This shaft turns a soldering iron and carries it from two bearings. Heights are from the lower bearing's underside, in mm.

- Upward, all with 12 mm bores: bearings and spacers to 62.5, a pulley to 81.5 with an M3 set screw at 77, a 1.9 sheet flag, and an M12 × 1 nut 14.4 long that clamps the stack.
- The flag's bore has a flat 5.6 from the axis, which sets its angle.
- Downward: a clamp with a 15.02 bore, 23 deep, whose floor lies at −150.5. A 4 mm pin, 4 above that floor, reaches to 6 from the axis. It points the same way as the set screw.
- On the floor stands a spring 6.5 across, with a screw head 7 across on top, up to 20 high.
- Torque 1.26 N m, tilting load 5 N m.
- 400 a year.

Clamp and bearings both want a true surface; it need not be hard, as neither moves on the shaft. Ground and chromed shafting gives the 15 mm diameter ready-made, so only the upper end and the details are cut. The journal is turned on a centre and ground to 11.99 mm, so the bearings slide on.

The step from 15 to 12 mm is the shoulder against which the nut draws the whole stack. No grinding wheel leaves a sharp inner corner, and the bearing clears a radius of only 0.3 mm there, so the journal has a groove beside the shoulder, 2 mm wide and 0.2 mm deep, with a radius of 0.4 mm. Sunk that deep, the radius rises only 0.2 mm above the journal, so the bearing reaches the shoulder; 6 of its 8 mm still sit on the journal. In the groove, 11.59 mm across, 5 N m gives 5,000 / 153 mm³ = 33 MPa, and about 70 MPa at the radius, which is small for this steel. The M12 × 1 thread starts inside the flag, behind a 10.5 mm relief, so the nut always reaches its seat.

One flat, 0.5 mm deep, serves both the pulley's set screw and the flag. In line with it, a 4 mm keyway at the foot takes the pin, so the iron and pulley keep their angles after a repair. The flag does so only roughly: its flat clears the shaft's by 0.1 mm, which lets it turn 2.5° or more either way, so the home angle that it marks is set again whenever it has been off. An 8.5 mm well, 24 mm deep, houses the spring and screw head. It leaves 1.25 mm of steel under the keyway.

The part in CadQuery (millimetres):

```python
"""Shaft. Z = 0 lies 52 above the lower bearing's underside, from which the brief counts its heights."""

import cadquery as cq

PLATE_10 = 9.53
DOWEL_SLIP = 4.02
SHAFT_FLAT = 0.5
SHAFT_D = 15
JOURNAL_D = 12
HOLDER_DROP = 170
JOURNAL_SEAT, SHAFT_RELIEF = JOURNAL_D - 0.01, 10.5
BEARING_6001 = (12, 17.1, 28, 8)
SPACER_L = 38
BEARING_PILOT = 2
SHOULDER_Z = BEARING_PILOT - SPACER_L - 2 * BEARING_6001[3]
GROOVE_D, GROOVE_W, GROOVE_R = JOURNAL_SEAT - 0.4, 2, 0.4  # lets the grinding wheel run out beside the shoulder
R_BELT_Z = 15
R_PULLEY_Z = (R_BELT_Z - 4.5, R_BELT_Z + 14.5)
CLAMP_H = 26
CLAMP_FLOOR = 3
KEY_PIN_Z = 4
KEYWAY_FLOOR = SHAFT_D / 2 - 2
SHAFT_END, SPRING_WELL = CLAMP_FLOOR - CLAMP_H - PLATE_10, 24


def turned(*profile):
    """Revolves an outline of (diameter, z) points about Z."""
    points = [(0, profile[0][1]), *[(d / 2, z) for d, z in profile], (0, profile[-1][1])]
    return cq.Workplane("XZ").polyline(points).close().revolve(360, (0, 0), (0, 1))


SHAFT_THREAD = (R_PULLEY_Z[1] + 0.5, R_PULLEY_Z[1] + 18)  # M12 x 1

foot = SHAFT_END - HOLDER_DROP
shaft = turned(
    (SHAFT_D - 1.6, foot),
    (SHAFT_D, foot + 0.8),
    (SHAFT_D, SHOULDER_Z),
    (GROOVE_D, SHOULDER_Z),
    (GROOVE_D, SHOULDER_Z + GROOVE_W - 0.75),
    (JOURNAL_SEAT, SHOULDER_Z + GROOVE_W),
    (JOURNAL_SEAT, SHAFT_THREAD[0] - 2),
    (SHAFT_RELIEF, SHAFT_THREAD[0] - 2),
    (SHAFT_RELIEF, SHAFT_THREAD[0]),
    (JOURNAL_D, SHAFT_THREAD[0]),
    (JOURNAL_D, SHAFT_THREAD[1] - 0.8),
    (JOURNAL_D - 1.6, SHAFT_THREAD[1]),
)
shaft = (
    shaft.edges("%CIRCLE")
    .filter(lambda e: abs(e.Center().z - SHOULDER_Z) < 0.1 and e.radius() < JOURNAL_D / 2)
    .fillet(GROOVE_R)
)

# takes the float spring
well_d = 8.5
well = turned((well_d, foot), (well_d, foot + SPRING_WELL), (0, foot + SPRING_WELL + 0.3 * well_d)) if False else (
    cq.Workplane("XZ")
    .moveTo(0, foot)
    .lineTo(well_d / 2, foot)
    .lineTo(well_d / 2, foot + SPRING_WELL)
    .lineTo(0, foot + SPRING_WELL + 0.3 * well_d)
    .close()
    .revolve(360, (0, 0), (0, 1))
)

# keyway for the clamp's pin
keyway = (
    cq.Workplane("YZ", origin=(SHAFT_D / 2, 0, foot))
    .slot2D(2 * (KEY_PIN_Z + 1) + DOWEL_SLIP, DOWEL_SLIP, 90)
    .extrude(KEYWAY_FLOOR - SHAFT_D / 2)
)

flat_x, flat_z = JOURNAL_D / 2 - SHAFT_FLAT, R_PULLEY_Z[1] - 8.5
flat = cq.Workplane("XY", origin=(flat_x, -6, flat_z)).box(
    9 - flat_x, 12, SHAFT_THREAD[1] - flat_z, centered=False
)

result = shaft.cut(well).cut(keyway).cut(flat)
```
